Four gas lines of a diamond-growing machine hang upright in an extracted steel box that is reached only from the front. This part carries their valves and flow controllers.

- Datum: the lower left of four M4 posts, at (0, 0), (251, 0), (0, 230) and (251, 230) mm. They hold the part 18 mm off the box's back.
- Four flow controllers: centres at x 23, 73, 123 and 173, y 120; feet 48 wide, 80 high.
- Four valves: same x, y 286.5. A fifth: (225, 46.5). Feet 48 wide, 42 high.
- Each foot is 2 mm thick and has two upright slots for M4, upper left and lower right of its centre: 19.5 sideways, and 32 (controllers) or 14 (valves) in height.
- Extraction opening in the box's back: 47 mm, at (218, 260).
- Room: x −13 to 281, y −73 to 374.
- Load: 5.7 kg.
- Yearly need: 20.

Everything has to be screwed on from the front, because the back is only 18 mm from the box. So the plate itself is tapped, with eighteen M4 holes, and no nut has to be held behind it. The feet's slots take up differences in the lines' lengths, so plain round threads will do.

I laser-cut it from 3 mm 304, which needs no coating. An M4 thread gets 3 / 0.7 = 4 turns in it. The load is light: with the plate's own 2.0 kg it is (5.7 + 2.0) kg × 9.81 / 4 = 19 N on each post.

The plate is 271 × 317.5 mm. Its top edge ends level with the upper valves' feet.

It would stand right in front of the extraction opening, so I cut a 36 mm hole there to draw air straight from the front. A hole of the full 47 mm would cut under the foot of the valve beside it.

The part in build123d (millimetres):

```python
"""Gas plate, seen from the front: x to the right, y up, front face on z = 0. The lower left post is at (-133, 735)."""

from build123d import *

FRAME_TOP = 1110
GAS_STICKS = (-110, -60, -10, 40)
GAS_Y = 372.8
GAS_FEED = (92, 235)
GAS_AXIS = 12.7
UNION_L = 30
VALVE_L = 57
FILTER_L = 76
MFC_L = 124
CHECK_L = 70
BULKHEAD_DOWN = 30
GAS_VALVE_Z = FRAME_TOP - BULKHEAD_DOWN - UNION_L - VALVE_L / 2
FILTER_Z = GAS_VALVE_Z - (VALVE_L + FILTER_L) / 2
MFC_Z = FILTER_Z - (FILTER_L + MFC_L) / 2
STICK_FOOT = MFC_Z - MFC_L / 2 - CHECK_L
MAIN_VALVE_Z = STICK_FOOT + UNION_L + VALVE_L / 2
GAS_BOX_X = (-148, 150)
GAS_PLATE_T, GAS_PLATE_POSTS = 3, [(x, z) for x in (-133, 118) for z in (735, 965)]
GAS_DUCT_AT = (85, 995)
RIGHT = Vector(1, 0, 0)
BACK = Vector(0, 1, 0)
FRONT = Vector(0, -1, 0)
UP = Vector(0, 0, 1)
DOWN = Vector(0, 0, -1)
STANDING = (Align.CENTER, Align.CENTER, Align.MIN)
CUT = Mode.SUBTRACT
CLEAR = {3: 3.4, 4: 4.5, 5: 5.5, 6: 6.6, 8: 9, 10: 11, 12: 13}


def at(point, z=UP, x=None):
    """A place with its origin at point, its z along z and its x along x."""
    z = Vector(z).normalized()
    x = Vector(x) if x is not None else RIGHT if abs(z.X) < 0.9 else BACK
    return Location(Plane(point, x_dir=x - z * x.dot(z), z_dir=z))


def spot(place, x=0, y=0, z=0):
    return (place * Pos(x, y, z)).position


def block(x, y, z, mode=Mode.ADD, r=0, along=Axis.Z):
    """A box between limits (one number: that size, centred), with the edges along one axis rounded."""
    (x0, x1), (y0, y1), (z0, z1) = [sorted(v) if isinstance(v, (tuple, list)) else (-v / 2, v / 2) for v in (x, y, z)]
    box = Solid.make_box(x1 - x0, y1 - y0, z1 - z0, Plane((x0, y0, z0)))
    add(box.fillet(r, box.edges().filter_by(along)) if r else box, mode=mode)


def bosses(d, length, points=((0, 0, 0),), along=UP, mode=Mode.ADD):
    with Locations(*[at(p, along) for p in points]):
        Cylinder(d / 2, length, align=STANDING, mode=mode)


def holes(d, depth, points=((0, 0, 0),), along=UP):
    bosses(d, depth, points, along, CUT)


MFC_HOLES, VALVE_HOLES = [(-32, -19.5), (32, 19.5)], [(-14, -19.5), (14, 19.5)]  # in their feet


def on_gas_plate(x, z, flow=DOWN):
    return at((x, GAS_Y + GAS_AXIS, z), FRONT, flow)


MFCS = [on_gas_plate(x, MFC_Z) for x in GAS_STICKS]
GAS_VALVES = [on_gas_plate(x, GAS_VALVE_Z) for x in GAS_STICKS] + [on_gas_plate(GAS_FEED[0], MAIN_VALVE_Z, UP)]

def flat(places, points):
    return [(spot(place, *p).X, spot(place, *p).Z) for place in places for p in points]

with BuildPart() as plate:
    block((GAS_BOX_X[0] + 7, GAS_BOX_X[1] - 20), (GAS_PLATE_POSTS[0][1] - 10, GAS_VALVE_Z + 21), (-GAS_PLATE_T, 0), r=4)
    holes(CLEAR[4], GAS_PLATE_T, GAS_PLATE_POSTS, DOWN)
    holes(36, GAS_PLATE_T, [GAS_DUCT_AT], DOWN)
    holes(4, GAS_PLATE_T, flat(MFCS, MFC_HOLES) + flat(GAS_VALVES, VALVE_HOLES), DOWN)

result = plate.part
```
